One lever per robot, five a year, turns a gripper's left finger and drives the right one through gear teeth. It swings from 7° to 75° off straight ahead on a micro servo of 0.2 N·m stall. Heights are from the frame's face: the servo's 16 mm horn is 1.5 mm thick with its outer face at 4.5 mm, and has two M2 holes at 6 mm radius and a centre screw driven from outside. The servo's cap stands 0.3 mm proud within 19 mm diameter. The twin lever's gear, on an axis 27.5 mm away, has module 1.25, 22 teeth to the full circle and a 20° pressure angle. The finger pivots 31 mm from the servo's axis on a 3 mm screw, whose 16 mm shoulder passes through the lever and 8 mm of finger, with 0.4 mm of end float.

Gear, hub and arm are one PLA print, so nothing can slip between gear and finger. The shoulder's length sets the thickness: 16 − 8 − 0.4 = 7.6 mm.

- **Horn seat:** 16.5 mm across and 4.1 mm deep, which lets the lever run 0.4 mm off the frame. Above it 3.5 mm remain for two M2 screws with nuts. A 4.6 mm hole reaches the centre screw.
- **Relief:** 20 mm across and 0.6 mm deep, to clear the servo's cap.
- **Teeth:** 18 of the 22. Four are left off where the arm leaves the hub, because they never mesh. At stall the tangential force on a tooth is at most 0.2 / 0.01375 = 14.5 N.
- **Arm:** tapers from 12 to 8 mm in width. Its pivot hole is reamed to 3.03 mm.

The outer face is printed on the bed, with the horn's seat upward. A shallow dot marks the tooth that sets the timing with the twin.

The model, in build123d:

```python
"""Drive lever. The origin is on the servo's axis, in the lever's inner face, 0.4 mm out from the frame's face; +z points outward."""

import math
from types import SimpleNamespace
from build123d import *

SLIP = 0.25  # a side, round a bought part in a printed pocket
RUN = 0.4  # between printed faces that pass each other
M2_CLEAR = 2.4
MICRO = SimpleNamespace(
    length=22.8, width=12.2, axis=6.1, up=6.8, down=15.9, ears=32.3, ear_t=2.5, ear_corner=1, hole=2.3, hole_x=27.8, hole_y=(0,),
    collar=11.6, collar_h=4, cap=5.6, spline=4.8, teeth=21, spline_h=3, screw=2, lead=3.6, boot=0,
    horn=16, horn_t=1.5, horn_top=15, horn_r=6, horn_holes=2, horn_turn=0, access=4.6)
FRAME_T = 8
MODULE = 1.25
TEETH = 22
BACKLASH = 0.3
PRESSURE_ANGLE = 20
BARE_ANGLE = 40
GEAR_X = MODULE * TEETH / 2
MARK_TOOTH, MARK_R, MARK_D, MARK_DEPTH = 4, 10.3, 2, 0.4  # timing marks: a tooth of the drive lever and its gap in the driven one
PIVOT_L = 16
PIVOT_HOLE, PIVOT_LEAD_IN = 3.03, 0.3  # reamed
LEVER_L, LEVER_ROOT, LINK_W = 31, 12, 8
LEVER_T = PIVOT_L - FRAME_T - RUN
HORN_SEAT = MICRO.horn_top - MICRO.ear_t - FRAME_T - RUN  # depth of the horn in the drive lever
CAP_RELIEF_D, CAP_RELIEF = 20, 0.6  # clears the servo's gear cap
ABOVE, BELOW = (Align.CENTER, Align.CENTER, Align.MIN), (Align.CENTER, Align.CENTER, Align.MAX)


def polar(r, degrees):
    return r * math.cos(math.radians(degrees)), r * math.sin(math.radians(degrees))


def circles(spots, d):
    with BuildSketch() as holes:
        with Locations(*spots):
            Circle(d / 2)
    return holes.sketch


def horn_holes(servo):
    return [polar(servo.horn_r, servo.horn_turn + k * 360 / servo.horn_holes) for k in range(servo.horn_holes)]


def tapered_link(root, tip, length):
    """Two circles, at the origin and at length up the sketch, and their common tangents."""
    lean = math.degrees(math.asin((root - tip) / length))
    (x0, y0), (x1, y1) = polar(root, lean), polar(tip, lean)
    with BuildSketch() as outline:
        with BuildLine():
            ThreePointArc((-x0, y0), (0, -root), (x0, y0))
            Line((x0, y0), (x1, length + y1))
            ThreePointArc((x1, length + y1), (0, length + tip), (-x1, length + y1))
            Line((-x1, length + y1), (-x0, y0))
        make_face()
    return outline.sketch


LINK_PIVOTS = [(0, 0), (0, LEVER_L)]
MARK_ANGLE = MARK_TOOTH * 360 / TEETH


def pivot_holes(spots, top):
    """Holes for the shoulder screws, with a lead-in on the side that they come from."""
    with BuildPart() as holes:
        with Locations(*[(x, y, top) for x, y in spots]):
            Cylinder(PIVOT_HOLE / 2, PIVOT_L, align=BELOW)
            Cone(PIVOT_HOLE / 2, PIVOT_HOLE / 2 + PIVOT_LEAD_IN, PIVOT_LEAD_IN, align=BELOW)
    return holes.part


def geared_lever_outline(first_tooth):
    """Involute teeth round the hub, left off where the lever leaves along +y."""
    pitch, tip, root = GEAR_X, GEAR_X + MODULE, GEAR_X - 1.25 * MODULE
    base = pitch * math.cos(math.radians(PRESSURE_ANGLE))

    def half_tooth(r):
        roll = [math.tan(a) - a for a in (math.radians(PRESSURE_ANGLE), math.acos(base / max(r, base)))]
        return math.degrees((math.pi * MODULE - BACKLASH) / (4 * pitch) + roll[0] - roll[1])

    with BuildSketch() as tooth:
        with BuildLine():
            for s in (-1, 1):
                Line(polar(root - 1, s * half_tooth(base)), polar(base, s * half_tooth(base)))
                ThreePointArc(*[polar(r, s * half_tooth(r)) for r in (base, pitch, tip)])
            for r, half in ((tip, half_tooth(tip)), (root - 1, half_tooth(base))):
                ThreePointArc(polar(r, -half), (r, 0), polar(r, half))
        make_face()
    turns = [first_tooth + k * 360 / TEETH for k in range(TEETH)]
    with BuildSketch() as outline:
        Circle(root)
        with Locations(*[Rot(0, 0, turn) for turn in turns if abs((turn + 90) % 360 - 180) > BARE_ANGLE]):
            add(tooth.sketch)
        add(tapered_link(LEVER_ROOT / 2, LINK_W / 2, LEVER_L))
    return outline.sketch


with BuildPart() as lever:
    extrude(geared_lever_outline(0), amount=LEVER_T)
    Cylinder(CAP_RELIEF_D / 2, CAP_RELIEF, align=ABOVE, mode=Mode.SUBTRACT)
    Cylinder(MICRO.horn / 2 + SLIP, HORN_SEAT, align=ABOVE, mode=Mode.SUBTRACT)
    extrude(circles([(0, 0)], MICRO.access), amount=LEVER_T, mode=Mode.SUBTRACT)
    extrude(circles(horn_holes(MICRO), M2_CLEAR), amount=LEVER_T, mode=Mode.SUBTRACT)
    add(pivot_holes(LINK_PIVOTS[1:], LEVER_T), mode=Mode.SUBTRACT)
    extrude(Pos(0, 0, LEVER_T) * circles([polar(MARK_R, -MARK_ANGLE)], MARK_D), amount=-MARK_DEPTH, mode=Mode.SUBTRACT)

result = lever.part
```
